Fat and shavings from a grill's turning stack of meat, up to 320 mm across, fall into this part, which the cook pulls out forward and washes every day. It rests on two 25 mm square runners, centred 220 mm either side of the middle, which reach 300 mm ahead of the frame's posts. Cross rails leave 62 mm of height above the runners. The posts' inner faces are 415 mm apart, and the part must reach some 40 mm in between them. The stack's axis is 215 mm ahead of the posts' front faces. A loose drip plate stands inside with its underside 34 mm above the floor, and 5 litres must fit beneath it. 1,500 a year.

Daily washing rules out seams, so I draw the tray in one piece from 0.8 mm stainless 304, then trim and polish it. For the press, the walls slope by 5°, the inside corners are 20 mm in plan at the rim and 15 mm at the floor, and the floor radius is 8 mm, which a cloth also reaches.

It is 566 mm wide and 530 mm long, so that it spans both runners and catches shavings that fall well outside the stack. Its rear corners are cut off at an angle, which lets the back slide between the posts. The front corners are cut off too.

At 56 mm high it clears the rails by 6 mm. The floor is about 0.228 m² on average, so 34 mm of depth under the drip plate holds some 7.8 litres. A flat 12 mm rim with a 3 mm radius stiffens the edge and gives a grip.

The model, in CadQuery:

```python
"""Tray.

The origin is the middle of its length and width, on its underside.
+y points to the rear, and the posts' front faces lie at y = 226.
"""

from math import cos, radians, tan
import cadquery as cq

THIN = 0.8
TRAY_H = 56
RIM = 12
TRAY_DRAFT = 5
TRAY_CORNER = 20
TRAY_FLOOR_R = 8
RIM_R = 3
TRAY_SIDE = [(112, -265), (283, -86), (283, 156), (158, 265)]
TRAY_OUTLINE = TRAY_SIDE + [(-x, y) for x, y in reversed(TRAY_SIDE)]


def outline(z):
    """The sharp outline of the tray at height z."""
    return cq.Workplane("XY", origin=(0, 0, z)).polyline(TRAY_OUTLINE).close()


def rounded(z, corner):
    """The outline inside the rim at height z, with its corners rounded about fixed centres."""
    return outline(z).offset2D(-(TRAY_CORNER + RIM), "intersection").offset2D(corner, "arc").val()


def tray_form(skin, margin=20):
    """The room inside the tray, grown by skin."""
    inset = RIM - skin * (1 / cos(radians(TRAY_DRAFT)) - tan(radians(TRAY_DRAFT)))
    top_corner = TRAY_CORNER + RIM - inset
    floor_corner = top_corner - (TRAY_H - THIN) * tan(radians(TRAY_DRAFT))
    room = cq.Solid.makeLoft(
        [rounded(TRAY_H - skin, top_corner), rounded(THIN - skin, floor_corner)], True
    )
    plate = outline(TRAY_H - skin).offset2D(margin, "intersection").extrude(margin + skin)
    form = (
        cq.Workplane(obj=room)
        .faces("<Z").edges().fillet(TRAY_FLOOR_R + skin)
        .union(plate)
    )
    ledge = form.faces("|Z").faces(">Z[1]").val()
    return form.newObject(ledge.innerWires()[0].Edges()).fillet(RIM_R + THIN - skin)


result = (
    outline(0)
    .extrude(TRAY_H + 1)
    .edges("|Z").fillet(TRAY_CORNER / 2)
    .intersect(tray_form(THIN))
    .cut(tray_form(0))
)
```
